Between the dust bin and the blower of a robot vacuum cleaner stands a partition with the air port. It carries a seal on each side and guards the fan when the bin is out: no child's finger may reach the blades, which begin 3 mm behind the blower's face.

Datum: the port's axis and the mid-plane of two upright grooves in the chassis. The grooves' floors are 93 mm apart; their width narrows from 3.0 mm at the top to 2.2 at the foot. The chassis floor is 29.2 mm below the axis, and ribs of the upper shell come down to 23 mm above it.

The bin's rear wall has a 30 mm port. At the axis it lies 4.2 mm ahead of the datum, leaning 1° with its top toward the partition. The blower's face is 3.2 mm behind. Both seals are foam rings, 38.4 by 32 mm, working at 2.2 mm and pushing with about 5 N. 200,000 a year.

Dropped into the chassis grooves and kept down by the shell's ribs, the plate needs no screws. It is an ABS moulding, 92 by 52 mm and 2 mm thick, so the narrow foot of the grooves holds it with 0.1 mm of play on each side.

Its rear face lies 1 mm behind the mid-plane, which leaves the 2.2 mm for the blower's ring. In front, a round seat of 39.4 mm stands 1 mm proud and leans 1° like the bin's wall, so that ring is squeezed evenly too.

The port is a grille, with slots of 3.2 mm and bars of 1.2 mm, crossed by one bar in the middle. A child's finger can't enter, yet about 480 of the port's 707 mm² stay open. The slots taper by 0.6° and need no slide in the mould.

The model, in CadQuery:

```python
"""Port plate. The port's axis is x = y = 0, and +Y points down, to the chassis floor.
z = 0 is the rear face, 1 mm behind the grooves' mid-plane; +Z points to the bin."""

import cadquery as cq

BELLY = 68
WALL = 2.8
FLOOR = BELLY - WALL
DRAFT, FINE = 1, 0.6
PORT_Z = 36
PORT_D = 30
PORT_X = 46
COLLAR_Z = 13
PORT_SLOTS, PORT_SLOT, PORT_BAR = 7, 3.2, 1.2  # the grille keeps a child's finger off the impeller
PORT_GASKET = (32, 38.4)
PORT_SEAT = 1

y0, y1 = COLLAR_Z + 0.1 - PORT_Z, FLOOR - PORT_Z
plate = (
    cq.Workplane("XY")
    .center(0, (y0 + y1) / 2)
    .rect(2 * PORT_X, y1 - y0)
    .extrude(2)
    .edges("|Z")
    .fillet(1)
)

# the gasket's seat leans like the bin's rear wall
seat = (
    cq.Workplane("XY")
    .transformed(offset=(0, 0, 2 + PORT_SEAT), rotate=(DRAFT, 0, 0))
    .circle((PORT_GASKET[1] + 1) / 2)
    .extrude(-2)
)

grille = (
    cq.Sketch()
    .rarray(PORT_SLOT + PORT_BAR, PORT_D / 2 + PORT_BAR, PORT_SLOTS, 2)
    .rect(PORT_SLOT, PORT_D / 2)
    .reset()
    .circle(PORT_D / 2, mode="i")
)
slots = cq.Workplane("XY").placeSketch(grille).extrude(4, taper=FINE)

result = plate.union(seat).cut(slots)
```
